Three-bladed 5-inch propeller for a freestyle quadcopter, turning anticlockwise seen from above. Pilots break them often, so it should bend before it shatters and be cheap: 6,000 a year go out on new craft.

It sits on a 5 mm shaft against a toothed metal seat, 12 mm across. A nut with an 11.8 mm flange clamps it from above; 14 mm of shaft stands above the seat, and the nut is 6.1 mm high. The nearest neighbour's axis is 144 mm away, with a propeller of the same size, and the tips must pass with at least 10 mm between them.

Aim for 14 N of thrust at about 30,000 rpm with no more than 0.19 N m.

Twisted blades at a low price mean injection moulding, and polycarbonate is tough enough to bend in a crash.

The tips reach 64.1 mm, so neighbours pass 15.7 mm apart. Blade angle falls from 24° at 26 mm radius to 16° at 59 mm, because the outer blade moves faster. Thickness goes from 4.6 mm inside the hub to 0.8 mm at the tip, and the trailing edge is 0.5 mm over most of the blade, so that the melt can fill it.

At 30,000 rpm a blade of constant section would see 24 MPa at the hub from its own pull; this one thins outward and sees less. Thrust adds bending, so an overspeed test is needed.

The hub is 13.6 mm across and 6.7 mm high, leaving the nut its full thread. Three pockets between the blades, against sink marks, leave walls of about 1.4 mm beside them over a 2.2 mm floor. Alone they are not enough: with the bore cut from solid after moulding, a core 7.8 mm across would be left between them, which would sink or hold voids. So a core pin moulds the hole, 4.7 mm across at the top and 4.94 mm at the bottom for draft, and the hole is then reamed to 5.02 mm. At the blade roots the hub stays about 4.3 mm thick, so the first mouldings must be checked there for sinks and voids.

The part in build123d (millimetres):

```python
"""Propeller CCW."""

import math
from functools import cache
from build123d import *

DRAFT = 1
HUB_D, HUB_H, HUB_BORE = 13.6, 6.7, 5.02
CORE_PIN_D = 4.7  # at its narrow end; the moulded hole is then reamed to the bore
HUB_POCKET_R, HUB_POCKET_W, HUB_POCKET_ARC, HUB_FLOOR = 4.6, 1.4, 24, 2.2  # between the blades, under the nut's flange
BLADE = [(3.5, 4.8, 4.0, -4.6, 2.2, 4.6, 2.4), (6.5, 5.0, 4.8, -4.5, 1.7, 3.4, 1.1), (10, 5.7, 5.8, -4.9, 1.3, 2.5, 0.7), (17, 7.1, 6.7, -5.7, 0.9, 2.0, 0.5),
         (26, 7.5, 7.0, -5.8, 1.1, 1.8, 0.5), (36, 7.1, 6.9, -5.4, 1.7, 1.6, 0.5), (46, 6.2, 6.2, -4.7, 2.3, 1.5, 0.5), (54, 4.6, 5.4, -4.2, 2.7, 1.4, 0.5),
         (59, 2.6, 4.8, -4.1, 2.9, 1.25, 0.5), (62, 0.6, 4.2, -4.1, 3.0, 1.1, 0.5), (64, -1.8, 3.6, -4.1, 3.1, 0.8, 0.5)]
BLADES, CAMBER = 3, 0.05
AEROFOIL = [(0, 0), (0.02, 0.5), (0.1, 0.85), (0.3, 1), (0.6, 0.9), (0.85, 0.62), (0.94, 0.42), (1, 0)]


def drill_through(places, d):
    with Locations(*places):
        Cylinder(d / 2, 200, mode=Mode.SUBTRACT)


UP = (Align.CENTER, Align.CENTER, Align.MIN)


def camber_point(row, s, rise=0):
    """A point of a blade's section: s runs from the leading edge to the trailing edge; rise is its height over the camber line."""
    r, y0, z0, y1, z1, *_ = row
    return Vector(r, y0 + (y1 - y0) * s, z0 + (z1 - z0) * s + CAMBER * (y0 - y1) * 4 * s * (1 - s) + rise)


def blade_section(row):
    """One curve from the trailing edge over the top, round the nose and back."""
    thickness, edge = row[-2:]
    top, under = ([camber_point(row, s, side * (full * (thickness - 0.3 * edge) + s * edge) / 2) for s, full in AEROFOIL] for side in (1, -1))
    steps = [math.sqrt(s) for s, _ in AEROFOIL]
    curve = Edge.make_spline(top[:0:-1] + under, parameters=[-t for t in steps[:0:-1]] + steps)
    return Wire([curve, Edge.make_line(under[-1], top[-1])])


@cache
def propeller_blank():
    """As moulded: hub and blades, with the core pin's hole before it is reamed."""
    blade = Solid.make_loft([blade_section(row) for row in BLADE])
    with BuildSketch(Plane.XY.offset(HUB_H)) as pocket:
        SlotArc(Edge.make_circle(HUB_POCKET_R, start_angle=-HUB_POCKET_ARC / 2, end_angle=HUB_POCKET_ARC / 2), HUB_POCKET_W)
    with BuildPart() as propeller:
        Cone(HUB_D / 2, HUB_D / 2 - 0.12, HUB_H, rotation=(0, 0, 180 / BLADES), align=UP)
        with PolarLocations(0, BLADES):
            add(blade)
        for k in range(BLADES):
            extrude(Rot(0, 0, (k + 0.5) * 360 / BLADES) * pocket.sketch, HUB_H - HUB_FLOOR, dir=(0, 0, -1), taper=DRAFT, mode=Mode.SUBTRACT)
        Cone(CORE_PIN_D / 2 + 0.12, CORE_PIN_D / 2, HUB_H, align=UP, mode=Mode.SUBTRACT)
    return propeller.part


@cache
def make_propeller_ccw():
    blank = propeller_blank()
    with BuildPart() as propeller:
        add(blank)
        drill_through([(0, 0)], HUB_BORE)
    return propeller.part


result = make_propeller_ccw()
```
